Two flat wear faces, one on each side of a plastic thigh block, turn with it against acetal linings and so brake the swing of a prosthetic knee. Distances across are from the middle plane; the others are from the knee's axis.

- Wear face at 19 mm. The block's side is at 18.5 mm and may be recessed to suit the part.
- The axle through it measures 16.03 mm.
- The lining is a teardrop: 14 mm in radius, with a 6 mm lobe centred 20 mm ahead. Friction should be greatest with the knee straight.
- Torque: up to 0.55 N·m per face. The face must not creep round in the plastic.
- A loose 4 mm pin lies across the block, 16 mm behind and 7 mm above the axis. It ends at 17.5 mm and must not slide out.
- Sand and salt water. 3,000 a year, at low cost.

A flat profile in 1 mm sheet is enough: it lies from 18 to 19 mm, half sunk in the block's side and half proud of it. I have it laser cut from 316, which stands salt water and needs no tool for the outline, then tumbled so that no burr cuts the lining.

The outline repeats the lining's teardrop. With the knee straight the two lobes lie over each other and put friction area furthest out; as the knee bends they part. In a recess of the same shape the lobe also takes the torque.

A tab 6 mm wide runs back and up to the pin's axis. It covers half of the pin's end, with 0.5 mm between them, so the pin needs no clip. Radii of 1 mm at its root and corners keep the recess easy to mould. The 16.3 mm hole clears the axle, which is located by the block and not by this sheet.

The model, in build123d:

```python
"""Friction shim, drawn about the knee's axis: x is forward, y up, and z = 0 is one face of the sheet, not the knee's middle plane.

KNEE and STRUT_HEAD are (forward, up) from the whole knee's origin; STRUT_HEAD is the axis of the rod pin, the loose 4 mm pin.
"""

import math
from build123d import *

KNEE = (0, 148)
STRUT_HEAD = (-16, 155)
KNEE_AXLE_D = 16
PAD_R = 14
PAD_LOBE = (20, 6)
SHIM_T = 1
SHIM_HOLE_D = KNEE_AXLE_D + 0.3
SHIM_TAB_W, SHIM_TAB_R = 6, 1  # a tab of each shim reaches over the end of the rod pin and keeps it in


def outline(*corners):
    """A polygon; a third number rounds that corner."""
    area = sum(a[0] * b[1] - b[0] * a[1] for a, b in zip(corners, corners[1:] + corners[:1]))
    with BuildSketch() as sketch:
        Polygon(*[c[:2] for c in (corners if area > 0 else corners[::-1])], align=None)
        for c in corners:
            if len(c) > 2:
                fillet(sketch.vertices().sort_by_distance((c[0], c[1], 0))[0], c[2])
    return sketch.sketch


def top_view(*half):
    """An outline in (x, y) from its half."""
    return outline(*half, *[(c[0], -c[1], *c[2:]) for c in reversed(half) if c[1]])


def pad_outline(play=0):
    """The teardrop of the friction faces, about the knee axis."""
    lobe_x, lobe_r = PAD_LOBE
    touch = Vector(1, 0).rotate(Axis.Z, math.degrees(math.acos((PAD_R - lobe_r) / lobe_x)))
    a, b = touch * (PAD_R + play), Vector(lobe_x, 0) + touch * (lobe_r + play)
    with BuildSketch() as sketch:
        with BuildLine():
            ThreePointArc(a, (-PAD_R - play, 0), (a.X, -a.Y))
            Line((a.X, -a.Y), (b.X, -b.Y))
            ThreePointArc((b.X, -b.Y), (lobe_x + lobe_r + play, 0), b)
            Line(b, a)
        make_face()
    return sketch.sketch


def shim_outline(play=0):
    """The teardrop, with a tab that ends on the axis of the rod pin."""
    pin_at = Vector(STRUT_HEAD) - Vector(KNEE)
    tab = top_view((0, SHIM_TAB_W / 2 + play), (pin_at.length + play, SHIM_TAB_W / 2 + play, SHIM_TAB_R + play))
    with BuildSketch() as sketch:
        add([pad_outline(play), tab.rotate(Axis.Z, math.degrees(math.atan2(pin_at.Y, pin_at.X)))])
        fillet(sketch.vertices().filter_by(lambda corner: corner.X < 0).sort_by_distance((0, 0, 0))[:2], SHIM_TAB_R - play)
    return sketch.sketch


with BuildPart() as shim:
    extrude(shim_outline(), SHIM_T)
    Cylinder(SHIM_HOLE_D / 2, 3 * SHIM_T, mode=Mode.SUBTRACT)

result = shim.part
```
